A robot's hand swings sideways by 92.5° each way about a fore-and-aft wrist axis; this part carries it. The wrist block between is 42 mm long along that axis and has a 25 mm radius around it. In front, 22 mm from the block's centre, lies an actuator's output face with six M3 threads on a 26 mm circle. Behind, an 8 mm pin turns in a flanged bush, 10 mm outside, which needs a seat from 22 to 29 mm. Above the front the block has a brow 42 mm wide; its underside lies 29 mm above the axis and is hollowed to a 32 mm radius around it. The hand's top face is 47 mm below the axis, with an 11.6 mm spigot 3 mm high and four M3 threads on a 24 mm circle. The actuator gives 9.7 N m at peak, and the hand holds 2 kg, 110 mm below the axis. The surface is in view; production is 100 a year.

Two cheeks hold the hand from both ends of the axis, so the actuator's bearing does not carry the tilting load alone. Their inner faces are 44 mm apart, 1 mm clear of the block at each end.

The front cheek is a round plate of 29 mm radius, which passes under the brow with 3 mm to spare; at full swing its straight flank, which runs down to the base, leaves 1.4 mm there. It is 7 mm thick, and the screw heads are sunk to leave 3 mm under them. At peak torque each screw passes 9.7 / (6 × 0.013) = 124 N sideways. The rear cheek carries only the bush, so it narrows to a 14 mm radius.

A 7 mm base joins them, 40 mm below the axis, and leaves 15 mm under the block's barrel. It has a 12 mm hole for the hand's spigot and flares to 51 mm at its foot.

At this number the fork is milled from solid aluminium 7075-T6. The slot's corners have 6.2 mm radii, and the visible front edge is rounded by 3 mm.

CAD program (CadQuery, mm):

```python
"""Hand fork. The round plate with six screws in front of the wrist, a smaller cheek behind, and the flared base for the hand."""

import math
import cadquery as cq

CLEAR = {2: 2.4, 2.5: 2.9, 3: 3.4, 4: 4.5, 5: 5.5}
SINK = {2: 4.2, 2.5: 5.2, 3: 6, 4: 7.6, 5: 9.2}
LEAD = 0.3
MINI_OUT_CIRCLE = 26
BUSH_D = 10
WRIST_CHEEK = (22, 29)
HAND_BASE = (-47, -40)
HAND_CIRCLE = 24
HAND_LIP = 25.5
HAND_BLEND = 3
FAR = 300


def belt(*wheels):
    """The outline of a belt laid anticlockwise round wheels (u, v, radius); no radius is a sharp corner, a negative one a hollow."""
    wheels = [(complex(w[0], w[1]), w[2] if len(w) > 2 else 0) for w in wheels]
    runs = []
    for (a, ra), (b, rb) in zip(wheels, wheels[1:] + wheels[:1]):
        k = (ra - rb) / abs(b - a)
        normal = (b - a) / abs(b - a) * complex(k, -math.sqrt(1 - k * k))
        runs.append((a + ra * normal, b + rb * normal))
    xy = lambda p: (p.real, p.imag)
    outline = cq.Workplane("XZ").moveTo(*xy(runs[0][0]))
    for (_, b), (c, _) in zip(runs, runs[1:] + runs[:1]):
        outline = outline.lineTo(*xy(b))
        if abs(c - b) > 1e-6:
            outline = outline.tangentArcPoint(xy(c), relative=False)
    return outline.close()


(inner, outer), (bottom, top), half = WRIST_CHEEK, HAND_BASE, 23
front = belt((0, 0, outer), (-half - 6.2, top, -6.2), (-HAND_LIP, bottom), (HAND_LIP, bottom), (half + 6.2, top, -6.2))
cheek = belt((0, 0, 14), (-half, top), (half, top)).extrude(-outer)
behind = cq.Workplane("XY", origin=(0, 0, top)).box(2 * FAR, FAR, FAR, centered=(True, False, False))
gap = cq.Workplane("XY").box(2 * outer + 2, 2 * inner, -2 * top).edges("|X").fillet(6.2)

part = (
    front.extrude(outer, both=True)
    .faces("<Y").edges("not <Z").fillet(HAND_BLEND)
    .cut(behind)
    .union(cheek)
    .cut(gap)
)

# the six screws of the front plate
part = (
    part.copyWorkplane(cq.Workplane("XZ", origin=(0, -outer, 0)))
    .polarArray(MINI_OUT_CIRCLE / 2, 30, 360, 6)
    .cboreHole(CLEAR[3], SINK[3], outer - inner - 3, outer - inner)
)

# the bush in the cheek
part = (
    part.copyWorkplane(cq.Workplane("ZX", origin=(0, outer, 0)))
    .pushPoints([(0, 0)])
    .hole(BUSH_D, outer - inner)
)

# the hand's screws and the central hole in the base
part = (
    part.copyWorkplane(cq.Workplane("XY", origin=(0, 0, top)))
    .polarArray(HAND_CIRCLE / 2, 45, 360, 4)
    .hole(CLEAR[3], top - bottom)
)
part = (
    part.copyWorkplane(cq.Workplane("YX", origin=(0, 0, bottom)))
    .pushPoints([(0, 0)])
    .cskHole(12, 12 + 2 * LEAD, 90, top - bottom)
)

result = part
```
